- In a robot finger's joint, a nylon tongue turns with an M2 pivot screw between two small ball bearings. This part keeps the bearings apart and takes the screw's clamping force, so that the nylon doesn't.
- Bearings: bore 2 mm, inner ring 3 mm outside, facing sides 3.4 mm apart. The outer rings turn against the inner ones and must not be touched.
- Tongue: 2.8 mm thick, centred between the bearings. The part must stay fixed in it. A cord groove runs round the tongue with its floor 2.4 mm from the axis, and at least 0.6 mm of nylon must remain under it.
- Cord pull across the joint: up to 94 N.
- Dry indoor use.
- 260 a year.

Nylon creeps under a clamped screw and the joint would work loose, so the clamp goes through metal. I turn the spacer from 303 stainless bar and face both ends, because its length sets the bearings' distance.

It is 3.4 mm long. The tongue is 2.8 mm thick, so 0.3 mm stands out on each side and the nylon never rubs on the fork.

The outside is 3.5 mm, pressed into a seat reamed to 3.45 mm. This leaves 2.4 − 1.73 = 0.67 mm of nylon under the cord groove.

At 3.5 mm the end faces would reach past the 3 mm inner rings. A 0.3 mm chamfer at both ends brings them down to 2.9 mm, so they touch the inner rings only. The bore is 2.1 mm and clears the M2 screw.

The model, in FreeCAD:

```python
"""Pivot spacer."""

import FreeCAD as App
import Part
from FreeCAD import Vector

FORK = 3.4
SPACER_D = 3.5
PIVOT_HOLE = 2.1
SPACER_EDGE = 0.3


def spacer(outside, bore, length):
    """Pressed into the print; it takes the screw's clamp, and its chamfered ends touch the inner rings only."""
    body = Part.makeCylinder(outside / 2, length)
    rims = [e for e in body.Edges if isinstance(e.Curve, Part.Circle)]
    body = body.makeChamfer(SPACER_EDGE, rims)
    hole = Part.makeCylinder(bore / 2, length + 2, Vector(0, 0, -1))
    return body.cut(hole)


result = spacer(SPACER_D, PIVOT_HOLE, FORK)
Part.show(result)
```
